One finger must be able to choose either of two switches on a hand-held scale, and never both together. The switches are 7 mm snap domes on a circuit board, 6.5 mm either side of the key's centre; each stands 0.35 mm high and collapses by 0.3 mm at 2 N. Above them, the cover has an opening of 26.5 x 16 mm with 5 mm corners. The rim's underside is 5.3 mm above the board, and the cover's outer face about 7.9 mm above it. Below the rim there is room for 29 x 18 mm. The key goes in from below before the board and must not fall out. It is for dry indoor use, and 300,000 are needed a year.

A single rocker covers both domes and leaves no seam between two keys. It is moulded in ABS, cored from behind to a 1.1 mm wall.

A flange of 28.1 x 17.6 mm traps it under the rim. The flange's top falls from a ridge in the middle by 2.6 degrees to each end, which is the angle that moves a pin 0.3 mm at 6.5 mm from the centre. The ridge sits 0.1 mm below the rim, so tolerances do not hold a dome pressed.

Two 2.2 mm pins rest on the domes. A third, in the middle, stops 0.1 mm above the board: pushed straight down, the key lands on it before either dome collapses. The body is 0.2 mm clear of the opening all round at its foot, and its top is dished by 0.4 mm to find the finger. At the very ends the travel doubles to 0.6 mm and the force halves to about 1 N.

The model, in CadQuery:

```python
"""Key. One dished rocker over both domes. It rocks on the ridge of its flange, and its middle pin keeps it from pressing both.
Heights count from the crown of the cover, 8.2 mm above the board."""

import cadquery as cq
from math import asin, degrees, radians, tan

WIDTH = 32
EDGE_R = 0.6
DRAFT = 1
PLAY = 0.2
PAD_L = 26.5
PAD_W = 16
PAD_R = 5
KEY_TOP = 0.6
KEY_DIP = 0.4
KEY_SEAT, KEY_FLANGE, KEY_WALL, KEY_PIN_D, KEY_PLAY = -2.9, 1, 1.1, 2.2, 0.1
KEY_OFFSET = 6.5
KEY_TRAVEL = 0.3
DOME_T = 0.05
KEY_RIDGE = KEY_SEAT - KEY_PLAY  # the key rests on its domes with play above, so that no tolerance holds it pressed
KEY_ROCK = degrees(asin(KEY_TRAVEL / KEY_OFFSET))
KEY_FOOT = KEY_RIDGE - (PAD_L / 2 + KEY_FLANGE) * tan(radians(KEY_ROCK)) - KEY_FLANGE
LCD_T = 2
LCD_Z = -4.7
GUIDE_T = 1.2
GUIDE_GAP = 0.3
BOARD_TOP = LCD_Z - LCD_T - GUIDE_GAP - GUIDE_T


def key_outline(grow):
    return cq.Sketch().rect(PAD_L + 2 * grow, PAD_W + 2 * grow).vertices().fillet(PAD_R + grow)


ceiling, dish_r = KEY_TOP - KEY_DIP - KEY_WALL, PAD_L**2 / (8 * KEY_DIP)
foot = cq.Workplane("XY", origin=(0, 0, KEY_FOOT))

reach = PAD_L / 2 + KEY_FLANGE
roof = (
    cq.Workplane("XZ")
    .polyline([
        (-reach, KEY_FOOT),
        (reach, KEY_FOOT),
        (reach, KEY_FOOT + KEY_FLANGE),
        (0, KEY_RIDGE),
        (-reach, KEY_FOOT + KEY_FLANGE),
    ])
    .close()
    .extrude(WIDTH / 2, both=True)
)
flange = foot.placeSketch(key_outline(KEY_FLANGE - PLAY)).extrude(KEY_TOP - KEY_FOOT).intersect(roof)

dish = (
    cq.Workplane("XZ", origin=(0, 0, KEY_TOP - KEY_DIP + dish_r))
    .circle(dish_r)
    .extrude(WIDTH / 2, both=True)
)
pocket = foot.placeSketch(key_outline(-PLAY - KEY_WALL)).extrude(ceiling - KEY_FOOT, taper=DRAFT)
key = (
    foot.placeSketch(key_outline(-PLAY))
    .extrude(KEY_TOP - KEY_FOOT + 1, taper=DRAFT)
    .cut(dish)
    .faces(">Z")
    .edges()
    .fillet(EDGE_R)
    .union(flange)
    .cut(pocket)
)
for z, pins in ((BOARD_TOP + KEY_TRAVEL + DOME_T, [(-KEY_OFFSET, 0), (KEY_OFFSET, 0)]), (BOARD_TOP + KEY_PLAY, [(0, 0)])):
    key = key.union(
        cq.Workplane("XY", origin=(0, 0, z))
        .pushPoints(pins)
        .circle(KEY_PIN_D / 2)
        .extrude(ceiling - z, taper=-DRAFT)
    )

result = key
```
